A 3 mm cover glass, 313 mm wide, has to be held off the display behind it and sealed against dust, on 2,400 robots a year. Measured from the window's centre, the display shows through an opening 294 × 520 mm with 30 mm corners, while the glass reaches 264 mm up and about 273 mm down and is cut back to 151 mm from the middle between 84 and 148 mm up. Two ledges carry the glass's weight, and a hand may push its middle with 100 N without the glass touching the display.

The push sets the thickness. A 3 mm pane on a 294 mm span has a plate stiffness of about 166,000 N mm, so 100 N bend it 0.0164 × 100 × 294² / 166,000 = 0.9 mm. Foam 2 mm thick leaves a gap of about twice that.

It is one closed frame, die cut, because a joint between strips would let dust in. The border follows the glass: 9.5 mm wide at the sides, 11 mm at the foot, and 4 mm at the top and beside the cut-backs. The frame ends 271 mm below centre, so it stays off the ledges. As those carry the weight, the adhesive only has to keep the glass from tipping, and the narrow places are enough.

The part in CadQuery (millimetres):

```python
"""Pane tape."""

import cadquery as cq

PANE_W = 294
PANE_H = 520
PANE_R = 30
PANE_LAP, PANE_NOTCH, PANE_CORNER = 4, (84, 148), 12  # the pane reaches under the shells to the display's bezel, and is cut back beside the bands
PANE_GAP = 2  # a frame of foam tape keeps the glass off the display; 100 N in its middle bend it 0.9
LEDGE_V = -273
LCD = (313, 535, 12.2)


def pane_corners(low):
    wide, high, narrow = LCD[0] / 2, PANE_H / 2 + PANE_LAP, PANE_W / 2 + PANE_LAP
    return symmetric([(wide, low), (wide, PANE_NOTCH[0] - 10), (narrow, PANE_NOTCH[0]), (narrow, PANE_NOTCH[1]), (wide, PANE_NOTCH[1] + 10), (wide, high)])


def pane(low, thickness):
    return cq.Workplane("XY").polyline(pane_corners(low)).close().extrude(thickness).edges("|Z").fillet(PANE_CORNER)


def symmetric(half):
    return [*half, *[(-x, y) for x, y in half[::-1]]]


opening = cq.Workplane("XY").rect(PANE_W, PANE_H).extrude(PANE_GAP).edges("|Z").fillet(PANE_R)
tape = pane(LEDGE_V + PANE_GAP, PANE_GAP).cut(opening)

result = tape
```
